This is the cylindrical body of an upright air receiver that holds 150 L at 11 bar. Heights below count from its lower edge, angles from the line of the air ports.

- A dished head closes each end and adds 12.5 L beyond the edge. Its rim, 433.6 mm across, enters the body by 13 mm.
- Five sockets are welded in by their spigots: 24.4 mm at 0°, heights 290 and 780 mm; 17.4 mm at 90°, height 780 mm; 73 mm at 180°, 90 mm from each end.
- The small spigots need 0.6 mm of play on the diameter, the large ones 1 mm.
- Water test at 16.5 bar. Inside rust may take 0.5 mm, and the pressure needs 2 mm of wall besides.
- Working stress: two thirds of yield at most.
- Mass: 30 kg at most.
- 3,000 a year.

The heads' rims set the bore: 434 mm leaves them 0.4 mm of play. The heads hold 25 L, so the body must hold 125 L, which takes 845 mm of length.

I use 3 mm P265GH, a pressure vessel steel that yields at 265 MPa. Hoop stress at 11 bar is 1.1 x 437 / 6 = 80 MPa, and 96 MPa after rust. A 2 mm sheet would rust to 1.5 mm and reach 161 MPa, within the 177 MPa allowed but short of the 2 mm that the pressure needs. A 4 mm sheet would weigh about 36 kg.

The sheet is laser-cut flat with all five holes, because cutting them in a finished cylinder would need a second set-up. They are 25, 18 and 74 mm across in the finished body. Rolling narrows them at the bore, so in the flat they are cut 25.2, 18.1 and 74.9 mm wide along the bend. Then it is rolled, butt welded and rolled round again. A 1 mm root gap lets the weld melt through.

The seam lies at 270°, the only quarter without a port. The large holes stop 53 mm from the ends, clear of the heads' rims.

The model, in FreeCAD:

```python
"""Shell."""

from math import degrees

import FreeCAD as App
import Part
from FreeCAD import Vector

DIAMETER = 440
WALL = 3
SHELL_LENGTH = 845
SEAM_ANGLE = 270
SEAM_GAP = 1  # root gap of the lengthwise weld
G2 = (59.614, 2.309)
G1_2 = (20.955, 1.814)
G1_4 = (13.157, 1.337)
AIR_SOCKET = dict(thread=G1_2, face=29, hole=25, neck=24.4, out=14, spigot=4)  # as wide as the seal face of ISO 1179-1 all along
GAUGE_SOCKET = dict(thread=G1_4, face=21, hole=18, neck=17.4, out=12, spigot=4)
INSPECTION_SOCKET = dict(thread=G2, face=75, hole=74, neck=73, out=20, spigot=8)
AIR_ANGLE = 0
INLET_Z = 290
OUTLET_Z = 780
BACK_ANGLE = 90  # gauge, level with the outlet, and rating plate
INSPECTION_ANGLE = 180
INSPECTION_INSET = 90  # from each end, so that both heads and all seams can be seen
R_OUT = DIAMETER / 2
R_IN = R_OUT - WALL
SEAM_ARC = degrees(SEAM_GAP / R_OUT)
INSPECTION_Z = (INSPECTION_INSET, SHELL_LENGTH - INSPECTION_INSET)
SHELL_PORTS = [(AIR_SOCKET, AIR_ANGLE, INLET_Z), (AIR_SOCKET, AIR_ANGLE, OUTLET_Z), (GAUGE_SOCKET, BACK_ANGLE, OUTLET_Z),
               *((INSPECTION_SOCKET, INSPECTION_ANGLE, z) for z in INSPECTION_Z)]


def on_shell(angle, z):
    """A place on the shell's outside: z outward, y up."""
    outward = App.Rotation(Vector(0, 1, 0), Vector(0, 0, 1), Vector(1, 0, 0), "XYZ")
    turn = App.Placement(Vector(0, 0, 0), App.Rotation(Vector(0, 0, 1), angle))
    return turn * App.Placement(Vector(R_OUT, 0, z), outward)


profile = Part.Face(Part.makePolygon([
    Vector(R_IN, 0, 0),
    Vector(R_OUT, 0, 0),
    Vector(R_OUT, 0, SHELL_LENGTH),
    Vector(R_IN, 0, SHELL_LENGTH),
    Vector(R_IN, 0, 0),
]))
profile.rotate(Vector(0, 0, 0), Vector(0, 0, 1), SEAM_ANGLE + SEAM_ARC / 2)
shell = profile.revolve(Vector(0, 0, 0), Vector(0, 0, 1), 360 - SEAM_ARC)
for socket, angle, z in SHELL_PORTS:
    hole = Part.makeCylinder(socket["hole"] / 2, R_IN, Vector(0, 0, -R_IN))
    shell = shell.cut(hole.transformed(on_shell(angle, z).toMatrix()))

result = shell
Part.show(result)
```
